- A sprung bridge presses idler wheels on the roof of a ball. This part stands under it in the middle of the cart: it seats the spring, stops the bridge, holds its guide pin and props the circuit board.
- Datum: ball centre, z up.
- Chassis floor: top at z −5, 1.6 thick, with 1.9 mm holes at x −5 and 14.4.
- Battery cells: from y ±3.35 outward, tops at z 1.9; film on them from y ±5.2, up to z 2.15.
- Board: underside at z 3.2, with a 9.6 mm hole on the axis.
- Spring: 9 mm outside, 0.7 wire, standing at z 3.2; 4 N, 4.6 N with the bridge down.
- Bridge: ceiling at z 12.5, may sink 0.8; takes knocks when the ball falls.
- Guide pin: 3 mm, pressed in, tip at z 3.2.
- 200,000 a year.

Four jobs lie on one axis, so one moulding does them all. It needn't be clear, and ABS is tough enough for the knocks.

A flange 1 mm thick and 11.6 mm across reaches under the rim of the board's hole on two sides, while the spring stands on it through the hole. A tapered 7.2 mm spigot centres the spring, whose inside is 7.6 mm. Flats 9.4 mm apart keep the flange clear of the film on the cells.

The post is 5.6 mm thick at its foot and ends at z 11.7, which gives the bridge its 0.8 mm. Its 2.96 mm hole takes 8.5 mm of the pin.

Below the flange only 6.7 mm is free between the cells. The post runs down there, cored to keep its wall even, with a 1.6 mm web that parts the cells. Two 1.8 mm pegs drop into the floor and stop it turning.

The model, in CadQuery:

```python
"""Centre support."""

import cadquery as cq

DRAFT = 1
LEAD_IN = 0.3
BOARD_Z = 3.2
FLOOR_Z = -5
POST_D, FLANGE_D, FLANGE_T, SPRING_SPIGOT_D = 5.6, 11.6, 1, 7.2
FLANGE_FLATS = 9.4  # clear of the cells
WEB_T, WEB_X, SUPPORT_PEG_X, SUPPORT_PEG_D, SUPPORT_PEG_L = 1.6, (-5.6, 15.5), (-5, 14.4), 1.8, 2.4
PIN_D = 3
PIN_L = 14.4
PIN_PRESS = 0.04
PIN_HEAD_Z = 17.6
TRAVEL = 0.8
CUP_CEILING = 12.5


def level(z):
    return cq.Workplane("XY", origin=(0, 0, z))


POST_TOP = CUP_CEILING - TRAVEL  # the bridge's lower stop


def make_centre_support():
    """Parts the cells, bears the board's middle, seats the spring and holds the centre pin."""
    under = BOARD_Z - FLANGE_T
    drop = FLOOR_Z - under
    pegs = [(x, 0) for x in SUPPORT_PEG_X]
    flange = (
        level(under)
        .circle(FLANGE_D / 2)
        .extrude(FLANGE_T)
        .intersect(level(under).rect(FLANGE_D, FLANGE_FLATS).extrude(FLANGE_T))
    )
    support = (
        flange
        .union(level(BOARD_Z).circle(SPRING_SPIGOT_D / 2).extrude(1, taper=15))
        .union(level(BOARD_Z).circle(POST_D / 2).extrude(POST_TOP - BOARD_Z, taper=DRAFT))
        .union(level(under).circle(POST_D / 2).extrude(drop, taper=DRAFT))
        .union(
            level(under)
            .center(sum(WEB_X) / 2, 0)
            .rect(WEB_X[1] - WEB_X[0], WEB_T)
            .extrude(drop, taper=DRAFT)
        )
        .union(level(under).pushPoints(pegs).circle((SUPPORT_PEG_D + 1.2) / 2).extrude(drop, taper=DRAFT))
        .union(level(FLOOR_Z).pushPoints(pegs).circle(SUPPORT_PEG_D / 2).extrude(-SUPPORT_PEG_L))
    )
    support = support.faces("<Z").edges().chamfer(LEAD_IN)

    bore_r = (PIN_D - PIN_PRESS) / 2
    support = (
        support
        .cut(level(POST_TOP).circle(bore_r).extrude(PIN_HEAD_Z - PIN_L - POST_TOP))
        .cut(level(under).circle(bore_r).extrude(drop, taper=-DRAFT))
    )
    return support.faces(">Z").edges(cq.selectors.RadiusNthSelector(0)).chamfer(LEAD_IN)


result = make_centre_support()
```
